- Closes the digit counter in a pipette and bears its top ring. The ejector's return spring also stands on it.
- Datum: ring axis at the lid's underside, z up, +x to the rear.
- Frame below: two pegs, 1.6 mm across and 1.9 mm high, at x 9.4, y ±5.2. They alone hold the lid. The frame's walls, on which it lies, end at x 11.1.
- Ring journal: 9.6 mm, 2 mm high, turning slowly by hand.
- Pinion axle: 1.5 mm, at x 9.8, ending at z 1.8.
- Ejector spring: axis at x 12.5, 3.4 mm outside, 2.4 mm inside. It is 33 mm long at rest and 25 mm pressed, with 4 to 9 N.
- A sliding blade passes at x 14.3.
- Hollow around it: 17.6 mm wide, front at x −10.6, 10.8 mm wide at x 14; ribs 0.8 mm proud and 2 mm wide at x −5.5 and 12.4. Handle ribs stand above z 2.3.
- Quantity: 100,000 a year.

A flat plate does three jobs here, so hole positions matter most. It is moulded in glass-filled nylon, which stays stiff at 2 mm. That thickness matches the journal and leaves 0.3 mm under the handle's ribs.

The journal hole is 9.8 mm and the axle hole 1.6 mm, both running fits. The two peg holes are 1.58 mm, so each 1.6 mm peg is a light press and no screws are needed. The ejector spring does not help them: its axis is 1.4 mm behind the frame's walls, so it tips the lid about their edge and lifts it at the pegs, 1.7 mm in front of that edge. Its 9 N pulls there with 9 × 1.4 / 1.7 = 7.4 N, or 3.7 N a peg. Moulding tolerance can use up the 0.02 mm of press; the handle's ribs then stop the lid's front after 0.3 mm. Most of that tolerance is the same in every shot, so the mould's core pins for these two holes must be sized to the first moulded pegs, to give the 0.02 mm back.

The spring is slender: 33 mm long and 3.4 mm across. A tapered pin 9 mm high, 2.2 mm at its foot, stands inside it to locate it and keep its lower end from bowing. The pin's tip is chamfered so the spring drops over it.

The outline follows the hollow with 0.1 mm of play and ends 0.25 mm short of the blade.

The model, in OpenSCAD:

```openscad
// Counter lid. Pressed on the frame's pegs; bears the units ring and the axle, and seats the ejector spring

$fn = 96;
eps = 0.01;

DRAFT = 0.55;
PLAY = 0.25;
FIT = 0.1;
FLAT_X = 4;
ROOM_HALF_W = 9.4;
ROOM_FRONT = 11.2;
ROOM_REAR = 16.8;
ROOM_REAR_HALF_W = 5.1;
RIB_W = 1.3;
SEAT_X = [-5.5, 12.4];  // two pairs of ribs in the handle, which the outline clears
SEAT_PROUD = 0.8;
BLADE_X = [14.3, 15.8];
EJECTOR_X = 12.5;
EJECTOR_R = [1.1, 0.9];  // at the foot and at the tip
EJECTOR_H = 9;
EJECTOR_CHAMFER = 0.6;
MODULE = 0.7;
RING_TEETH = 20;
PINION_TEETH = 8;
BASE = 27;
FRAME_TOP = 62;
LID_T = 2;
JOURNAL_D = 9.6;
LID_PEGS = [[9.4, 5.2], [9.4, -5.2]];
LID_HOLE = 1.58;
AXLE_D = 1.5;
LID_TOP = FRAME_TOP + LID_T;
AXLE_X = MODULE * (RING_TEETH + PINION_TEETH) / 2;

// What a drafted wall moves over this height.
function lean(height) = height * tan(DRAFT);

// The handle's inside at height z, less the play of what fits in it.
module room(z, play = 0) {
    rise = ROOM_FRONT - FLAT_X;
    r = (pow(ROOM_HALF_W, 2) + pow(rise, 2)) / (2 * rise);
    centre_x = r - ROOM_FRONT;
    start = atan2(ROOM_HALF_W, -FLAT_X - centre_x);
    steps = $fn / 2;

    offset(delta = -lean(z) - play)
        polygon([
            for (i = [0 : steps])
                let (a = start + (360 - 2 * start) * i / steps)
                [centre_x + r * cos(a), r * sin(a)],
            [FLAT_X, -ROOM_HALF_W],
            [ROOM_REAR, -ROOM_REAR_HALF_W],
            [ROOM_REAR, ROOM_REAR_HALF_W],
            [FLAT_X, ROOM_HALF_W]
        ]);
}

// A band across the section, from x0 to x1.
module between(x0, x1, width = 40) {
    translate([x0, -width / 2])
        square([x1 - x0, width]);
}

// The handle's inside, less its four ribs at SEAT_X
module seated_room(z, play = 0) {
    half = RIB_W / 2 + lean(z - BASE) + play;
    difference() {
        room(z, play);
        for (x = SEAT_X)
            between(x - half, x + half);
    }
    room(z, SEAT_PROUD + play);
}

module plate() {
    linear_extrude(LID_T)
        difference() {
            intersection() {
                seated_room(LID_TOP, FIT);
                between(-20, BLADE_X[0] - PLAY);
            }
            circle(JOURNAL_D / 2 + FIT);
            translate([AXLE_X, 0])
                circle((AXLE_D + FIT) / 2);
            for (p = LID_PEGS)
                translate(p)
                    circle(LID_HOLE / 2);
        }
}

module ejector_pin() {
    taper = (EJECTOR_R[0] - EJECTOR_R[1]) / EJECTOR_H;
    rotate_extrude()
        polygon([
            [0, -eps],
            [EJECTOR_R[0], -eps],
            [EJECTOR_R[0], 0],
            [EJECTOR_R[1] + EJECTOR_CHAMFER * taper, EJECTOR_H - EJECTOR_CHAMFER],
            [EJECTOR_R[1] - EJECTOR_CHAMFER, EJECTOR_H],
            [0, EJECTOR_H]
        ]);
}

union() {
    plate();
    translate([EJECTOR_X, 0, LID_T])
        ejector_pin();
}
```
